The electronics of a patrol robot are wired up on the bench and then go into a sealed case as one unit. This part carries them. Positions are from its centre, along and across, in mm.

1. Case: inside 552 × 152, with 11 mm lid posts at (±272, ±72). Four bosses, tapped M4, stand at (±252, ±58).
2. Cables enter through the case's floor in a window 32 × 96, centred at (38, 0), and must pass.
3. Five units are held by M4 screws at (-200, ±59), (-130, 17 and 63), (-130, -65 and 1), (112, ±59) and (202, ±59).
4. A circuit board stands on M3 studs at (-87, ±60) and (3, ±60).
5. The units weigh 1.6 kg. A crash at the track's end gives 13 g lengthwise.
6. Once in the case, nobody can reach behind it. Spread the units' heat.
7. 60 a year.

Nobody can hold a nut behind this part, so the plate itself must carry the threads. That settles its thickness: 4 mm gives M4 nearly six turns and M3 eight. Aluminium 5052 also spreads the heat of the units that lie flat on it.

- The outline is 524 × 140 mm with 4 mm corners. It passes between the lid posts, whose inner edges lie at 266.5 mm from the middle against its 262.
- The cable window is 36 × 100 mm, 2 mm larger all round than the case's, so no lead rubs on its edge.
- Four 4.5 mm holes take the screws into the bosses.
- In a crash the units, the plate's own 0.75 kg and about 0.1 kg of circuit board push with 2.45 × 127 = 311 N, about 78 N on each of the four screws in the bosses, which clamping friction holds.

It is laser-cut flat, then drilled and tapped. It has no bends, so it stays level under the units.

The model, in OpenSCAD:

```openscad
// Panel.

$fn = 96;

PANEL = [524, 140, 4];
PANEL_SCREWS = [504, 116];
ENTRY_WINDOW = [32, 96];
ENTRY_Y = 38;
UNITS = [  // place on the panel, size
    [[-200, 0], [76, 108, 34]],    // Servo drive
    [[-130, 40], [44, 36, 36]],    // Contactor
    [[-130, -32], [50, 56, 25]],   // Carrier modem
    [[112, 0], [88, 108, 35]],     // Power module
    [[202, 0], [78, 108, 35]],     // Computer
];
EAR = 10;
BOARD_AT = -42;
BOARD_HOLES = [90, 120];
CLEAR_M4 = 4.5;
UNIT_HOLE_D = 4;
BOARD_HOLE_D = 3;
BOTH = [1, -1];

function grid(size, x = 0, y = 0) =
    [for (i = BOTH, k = BOTH) [x + i * size[0] / 2, y + k * size[1] / 2]];

UNIT_BOLTS = [for (u = UNITS, s = BOTH) u[0] + [0, s * (u[1][1] + EAR) / 2]];
BOARD_POSTS = grid(BOARD_HOLES, BOARD_AT, 0);

module rounded_rectangle(width, height, r) {
    offset(r = r)
        square([width - 2 * r, height - 2 * r], center = true);
}

module drill(places, d) {
    for (p = places)
        translate(p)
            circle(d = d);
}

module panel() {
    linear_extrude(height = PANEL[2])
        difference() {
            rounded_rectangle(PANEL[0], PANEL[1], 4);
            translate([ENTRY_Y, 0])
                rounded_rectangle(ENTRY_WINDOW[0] + 4, ENTRY_WINDOW[1] + 4, 6);
            drill(grid(PANEL_SCREWS), CLEAR_M4);
            drill(UNIT_BOLTS, UNIT_HOLE_D);
            drill(BOARD_POSTS, BOARD_HOLE_D);
        }
}

panel();
```
